We need the left side member of a benchtop machine's base, 300 a year, plus as many of the opposite hand. Measure x inward from its outer face, y from the machine's front, z from the bench. It fits between panels at y 98.5 and 608.5.

- Bed: 10 mm plate, top at z 150, edge at x 18.5. M5 screws from below at x 30, y 120, 235, 350, 465 and 590; 4 mm dowel at y 530.
- Column on the outer face: M8 at y 530 and 575, z 45 and 120; 6 mm dowels at y 530, z 68 and 97. It brings 180 N down and 20 N m sideways. Its cables enter at y 575, z 82, through a 26 mm grommet.
- Electrics tray: 1.5 mm sheet, underside at z 16.5, edge at x 54.5. It must draw out to the rear.
- Feet: M8 studs at x 30, y 145 and 535.
- Cable gland M16 × 1.5 at y 155, z 42.
- Front panel: M4 in the outer face at y 115, z 45 and 100. Rear panel: M4 in the rear end at x 5, z 40 and 110.
- Earth lug: M4 at y 552, z 105, used on the opposite hand only.

Bed ledge, tray runner and column face all run the full length, so one extruded section in 6063-T6 gives them together. Turned end for end, the same section makes the opposite hand, and one die serves 600 pieces a year.

The upright web is 10 mm thick. The column's 20 N m over screws 75 mm apart is about 270 N a row, and M8 has 10 mm of thread. A ledge 22 mm wide and 8 mm thick carries the bed, flush with the top. The lower flange, also 8 mm, takes the feet's threads and ends in a groove 2.2 mm high and 6 mm deep: the 1.5 mm tray slides in it with 0.7 mm of play.

The bed's screws sit under the ledge, where the lower flange would block the key, so it has a 10 mm hole below each. After sawing to 509.5 mm, all holes are drilled, reamed and tapped on the mill, and the piece is anodised.

The model, in CadQuery:

```python
"""Left side."""

import cadquery as cq

SHEET = 1.5
BASE_W, BASE_D, DECK = 850, 610, 150
SIDE_X = BASE_W / 2 - SHEET
TRAY_TOP = 18
BED_FRONT = 99
BED_REAR = BASE_D - SHEET
BED_T = 10
SIDE_WEB, SIDE_TOP_W, SIDE_FLANGE_W, SIDE_FLANGE_T = 10, 18, 60, 8
BED_SCREW_X = SIDE_X - 30
BED_SCREW_Y = (120, 235, 350, 465, 590)
BED_DOWEL_Y = 530
TRAY_GROOVE = (6, 2.2)
TRAY_LIP = (9, 2.5)
FOOT_X = SIDE_X - 30
FOOT_Y = (145, 535)
FRAME_EARTH = (552, 105)
CHEEK_SCREWS = ((115, 45), (115, 100))
GLAND_Y, GLAND_Z, GROMMET_D = 155, 42, 26
REAR_SIDE_Z = (40, 110)
COLUMN_BOLTS = [(y, z) for y in (530, 575) for z in (45, 120)]
COLUMN_DOWELS = [(530, 68), (530, 97)]
RISER_Y = 575
RISER_Z = 82
PITCH = {3: 0.5, 4: 0.7, 5: 0.8, 6: 1.0, 8: 1.25}
CLEAR = {3: 3.4, 4: 4.5, 5: 5.5, 6: 6.6, 8: 9.0}
PRESS = 0.02
SLIP = 0.05


def corner(x, z):
    """Selects the long edge at a corner of the profile."""
    return cq.selectors.NearestToPointSelector((x, (BED_FRONT + BED_REAR) / 2, z))


def make_left_side():
    """An extruded side member, with a groove in which the tray slides; x is 0 on its outer face."""
    ledge, inner, edge, under = DECK - BED_T, SIDE_WEB, SIDE_FLANGE_W, TRAY_TOP - SHEET
    lip = under - TRAY_LIP[1]
    groove = [(11, DECK), (11, DECK - 3), (15, DECK - 3), (15, DECK)]
    runner = [
        (edge, under + TRAY_GROOVE[1]),
        (edge - TRAY_GROOVE[0], under + TRAY_GROOVE[1]),
        (edge - TRAY_GROOVE[0], under),
        (edge, under),
        (edge, lip),
        (edge - TRAY_LIP[0], lip),
        (edge - TRAY_LIP[0], TRAY_TOP),
    ]
    profile = [
        (0, TRAY_TOP),
        (0, DECK),
        *groove,
        (SIDE_TOP_W, DECK),
        (SIDE_TOP_W, ledge),
        (40, ledge),
        (40, ledge - SIDE_FLANGE_T),
        (inner, ledge - SIDE_FLANGE_T),
        (inner, TRAY_TOP + SIDE_FLANGE_T),
        (edge - 12, TRAY_TOP + SIDE_FLANGE_T),
        (edge, TRAY_TOP + 4),
        *runner,
    ]
    part = (
        cq.Workplane("XZ", origin=(0, BED_FRONT, 0))
        .polyline(profile)
        .close()
        .extrude(-(BED_REAR - BED_FRONT))
    )
    part = part.edges(corner(0, DECK)).fillet(1)
    part = part.edges(
        corner(inner, ledge - SIDE_FLANGE_T) + corner(inner, TRAY_TOP + SIDE_FLANGE_T)
    ).fillet(2)
    part = part.edges(corner(edge, lip) + corner(edge - TRAY_LIP[0], lip)).fillet(0.5)

    # upper flange: bed screws and dowel
    screw_x = SIDE_X - BED_SCREW_X
    top = cq.Workplane("XY", origin=(0, 0, ledge))
    part = part.copyWorkplane(top).pushPoints([(screw_x, y) for y in BED_SCREW_Y]).hole(CLEAR[5], SIDE_FLANGE_T)
    dowel = 4 + SLIP
    part = part.copyWorkplane(top).pushPoints([(screw_x, BED_DOWEL_Y)]).cskHole(dowel, dowel + 0.6, 90, SIDE_FLANGE_T)

    # lower flange: key holes and feet
    bottom = cq.Workplane("XY", origin=(0, 0, TRAY_TOP + SIDE_FLANGE_T))
    part = part.copyWorkplane(bottom).pushPoints([(screw_x, y) for y in BED_SCREW_Y]).hole(10, SIDE_FLANGE_T)  # for the key
    part = part.copyWorkplane(bottom).pushPoints([(SIDE_X - FOOT_X, y) for y in FOOT_Y]).hole(8, SIDE_FLANGE_T)

    # web, from its outer face; points are z, y
    web = cq.Workplane("ZY")
    part = part.copyWorkplane(web).pushPoints([(z, y) for y, z in COLUMN_BOLTS]).hole(8, SIDE_WEB)
    dowel = 6 - PRESS
    part = part.copyWorkplane(web).pushPoints([(z, y) for y, z in COLUMN_DOWELS]).cskHole(dowel, dowel + 0.6, 90, SIDE_WEB)
    part = part.copyWorkplane(web).pushPoints([(RISER_Z, RISER_Y)]).hole(GROMMET_D, SIDE_WEB)
    part = part.copyWorkplane(web).pushPoints([(z, y) for y, z in (*CHEEK_SCREWS, FRAME_EARTH)]).hole(4, SIDE_WEB)
    part = part.copyWorkplane(web).pushPoints([(GLAND_Z, GLAND_Y)]).hole(16, SIDE_WEB)

    # rear end: M4 threads with their tapping drill; points are z, x
    rear = cq.Workplane("ZX", origin=(0, BED_REAR, 0))
    rear_points = [(z, inner / 2) for z in REAR_SIDE_Z]
    part = part.copyWorkplane(rear).pushPoints(rear_points).hole(4, 10)
    part = part.copyWorkplane(rear).pushPoints(rear_points).hole(4 - PITCH[4], 10 + 1.6 * PITCH[4])
    return part


result = make_left_side()
```
